On an air-fed drill head, a stop travels down with the quill and ends the hole by landing on a fixed block.

Datum: axis of the stop's M10 rod, at the landing face; y towards the spindle, in mm.
- The rod is threaded M10 and sets the stop's height; a thin nut locks it from above.
- Two fixed 8 mm steel shanks run parallel to the rod at (±29.5, 17.5). The stop must slide on them and keep the quill from turning.
- A fixed cylinder, 70 across, stands at (0, 47).
- A switch plunger, 6 across, stands at (33.2, -18.9); its free tip is 6.6 above the landing face. An M5 x 12 screw in the stop must press it 1 deep; more than 3 breaks it.
- Landing force up to 1,990 N; stroke 101.6.
- With the quill up, 31.8 is free above the stop's underside.
- Oil and fine chips; 60 a year.

Sliding and landing suit a light part: 6061-T6, milled from flat bar and left bare.

The body is 12.7 mm thick, all of it threaded M10 for the rod. That carries 1,990 N with ease and leaves room for the lock nut above.

At the back, a pocket with 4.3 mm radii fits round the outer side of each shank with 0.3 mm of play. The two shanks together stop rotation both ways, so no separate guide is needed. Between them the back edge is hollowed to a 36 mm radius, 1 mm clear of the cylinder.

The switch needs its own level. If the full thickness ran over the plunger it would press it 6.6 mm and break it. So an ear only 5 mm thick reaches out at the top; its underside stays 1.1 mm above the free tip, and the M5 screw in it sets the trip point.

The model, in FreeCAD:

```python
"""Depth stop. Lands on the lower block; the screw in its thin ear trips the depth switch. It straddles the plain shanks of the front tie screws, so neither it nor the quill can turn."""

import FreeCAD as App
import Part
from FreeCAD import Vector

LOWER_FRONT = 57.15
TIE = 29.5
TUBE_OD = 70
DEPTH_Y = -47
DEPTH_D = 10
STOP_PLAY = 0.3  # of the depth stop on the front tie screws, which guide it
DEPTH_STOP_W, DEPTH_STOP_D, DEPTH_STOP_T, TRIP_EAR_T, TRIP_EAR_W, TRIP_EAR_OUT = 77, 19, 12.7, 5, 11, 6
SWITCH_W = 17.5
SWITCH_PITCH = 25.4
FRONT_SWITCH = (20.5, -190)
TRIP_X, TRIP_Y = FRONT_SWITCH[0] + SWITCH_PITCH / 2, -LOWER_FRONT - SWITCH_W / 2


def tapped_hole(d, depth, at):
    """A through tapped hole, drilled down from `at`, with a chamfered mouth."""
    down = Vector(0, 0, -1)
    mouth = Part.makeCone(d / 2 + 0.3, d / 2, 0.3, at, down)
    return Part.makeCylinder(d / 2, depth, at, down).fuse(mouth).removeSplitter()


def block(x0, x1, y0, y1, z0, z1):
    return Part.makeBox(x1 - x0, y1 - y0, z1 - z0, Vector(x0, y0, z0))


def rounded_prism(corners, r, height):
    points = [Vector(x, y, 0) for x, y in corners]
    prism = Part.Face(Part.makePolygon(points + points[:1])).extrude(Vector(0, 0, height))
    upright = [e for e in prism.Edges if e.BoundBox.ZLength > height / 2]
    return prism.makeFillet(r, upright)


def slot(y, half_length, r, height):
    """A slot along x, centred on x = 0; half_length reaches to the centre of each round end."""
    a, b = Vector(-half_length, y - r, 0), Vector(half_length, y - r, 0)
    c, d = Vector(half_length, y + r, 0), Vector(-half_length, y + r, 0)
    wire = Part.Wire([
        Part.LineSegment(a, b).toShape(),
        Part.Arc(b, Vector(half_length + r, y, 0), c).toShape(),
        Part.LineSegment(c, d).toShape(),
        Part.Arc(d, Vector(-half_length - r, y, 0), a).toShape(),
    ])
    return Part.Face(wire).extrude(Vector(0, 0, height))


TRIP = (TRIP_X, TRIP_Y - DEPTH_Y)
STOP_BACK = -TIE - DEPTH_Y  # level with the axes of the front tie screws
STOP_CORNERS = [
    (-DEPTH_STOP_W / 2, -DEPTH_STOP_D / 2),
    (DEPTH_STOP_W / 2 - TRIP_EAR_W, -DEPTH_STOP_D / 2),
    (DEPTH_STOP_W / 2 - TRIP_EAR_W, TRIP[1] - TRIP_EAR_OUT),
    (DEPTH_STOP_W / 2, TRIP[1] - TRIP_EAR_OUT),
    (DEPTH_STOP_W / 2, STOP_BACK),
    (-DEPTH_STOP_W / 2, STOP_BACK),
]
STOP_R = 3.5
DEPTH_STOP_HOLES = [
    (DEPTH_D, DEPTH_STOP_T, Vector(0, 0, DEPTH_STOP_T)),
    (5, TRIP_EAR_T, Vector(*TRIP, DEPTH_STOP_T)),
]

stop = rounded_prism(STOP_CORNERS, STOP_R, DEPTH_STOP_T)
stop = stop.cut(slot(STOP_BACK, TIE, 4 + STOP_PLAY, DEPTH_STOP_T))
stop = stop.cut(Part.makeCylinder(TUBE_OD / 2 + 1, DEPTH_STOP_T, Vector(0, -DEPTH_Y, 0)))
stop = stop.cut(block(0, DEPTH_STOP_W, TRIP[1] - 10, -DEPTH_STOP_D / 2, 0, DEPTH_STOP_T - TRIP_EAR_T))
for d, depth, at in DEPTH_STOP_HOLES:
    stop = stop.cut(tapped_hole(d, depth, at))

result = stop.removeSplitter()
Part.show(result)
```
